A coreless servo motor needs its pinion. Take the motor's front face as z = 0. The shaft is 1.0 mm and ends at z = 2.3 mm; from z = 0.8 to 2.1 it carries a straight knurl, 1.04 mm across. The nose ends at z = 0.5.

The pinion drives a brass wheel of 29 teeth, module 0.3, pressure angle 20 degrees, profile shift -0.45, its teeth thinned by 0.05 mm for backlash, on an axis 5.55 mm away. That wheel lies from z = 1.12 to 1.82 and can float 0.07 mm down or 0.14 mm up. Motor and pinion are inserted together through a 3.55 mm hole. Stall torque is 1.4 mN m and free speed 49,000 rpm, in grease. The finest hob is module 0.3. One per servo, 20,000 a year.

The centre distance gives 2 x 5.55 / 0.3 = 37 teeth in all, so the pinion has 8. A shift of +0.45 matches the wheel and removes most of the undercut. The tips are topped by 0.06 mm on diameter to keep a land, which makes the outside 3.21 mm, and that passes the hole.

At stall the teeth carry only 1.4 / 1.2 = 1.2 N, so free-cutting brass C360 is enough; it is turned, drilled, reamed and hobbed. Wear at full speed still has to be tested.

The length of 1.5 mm, from z = 0.8 to 2.3, covers the wheel at both ends of its float. The bore is held to 1.00 to 1.02 mm, so the knurl always bites by at least 0.02 mm. Under the teeth 0.46 mm of wall remains. A 0.1 mm chamfer leads it onto the shaft.

CAD program (build123d, mm):

```python
"""Motor pinion, from its lower end, which lies 0.8 mm above the motor's front face."""

import math
from build123d import *

MODULE = 0.3
MOTOR_TEETH = 8
SHIFT = 0.45  # plus on the pinion against undercut, minus on its wheel
TOPPING = 0.2  # modules off a pinion's outside diameter, for a land on its tips
BREAK = 0.1
MOTOR_PINION_T = 1.5
MOTOR_SHAFT_D = 1
UP = (Align.CENTER, Align.CENTER, Align.MIN)


def tip_d(teeth, shift):
    return MODULE * (teeth + 2 + 2 * shift - (TOPPING if shift > 0 else 0))


def involute_teeth(teeth, shift, thinned=0, module=MODULE, angle=20, outside=None):
    """The outline of a spur gear, with a tooth on +X."""
    a = math.radians(angle)
    pitch = module * teeth / 2
    base, root, tip = pitch * math.cos(a), pitch - (1.25 - shift) * module, (outside or tip_d(teeth, shift)) / 2
    foot = max(base, root)
    radii = [foot + (tip - foot) * (k / 4) ** 2 for k in range(5)]

    def half(r):
        roll = math.acos(base / r)
        return (math.pi / 2 + 2 * shift * math.tan(a) - thinned / module) / teeth + math.tan(a) - a - math.tan(roll) + roll

    def at(tooth, turn, r):
        return r * math.cos(2 * math.pi * tooth / teeth + turn), r * math.sin(2 * math.pi * tooth / teeth + turn)

    # under the base circle a flank runs straight to the land that the hob's tip leaves
    heel = (math.pi / 2 + 2.5 * math.tan(a)) / teeth if root < base else half(root)
    with BuildSketch() as outline:
        with BuildLine():
            for k in range(teeth):
                for side in (-1, 1):
                    Spline([at(k, side * half(r), r) for r in radii])
                    if root < base:
                        Line(at(k, side * heel, root), at(k, side * half(base), base))
                ThreePointArc(at(k, -half(tip), tip), at(k, 0, tip), at(k, half(tip), tip))
                ThreePointArc(at(k, heel, root), at(k + 0.5, 0, root), at(k + 1, -heel, root))
        make_face()
    return outline.sketch


with BuildPart() as gear:
    extrude(involute_teeth(MOTOR_TEETH, SHIFT), amount=MOTOR_PINION_T)
    Hole(MOTOR_SHAFT_D / 2)
    Cone(MOTOR_SHAFT_D / 2 + BREAK, MOTOR_SHAFT_D / 2, BREAK, align=UP, mode=Mode.SUBTRACT)

result = gear.part
```
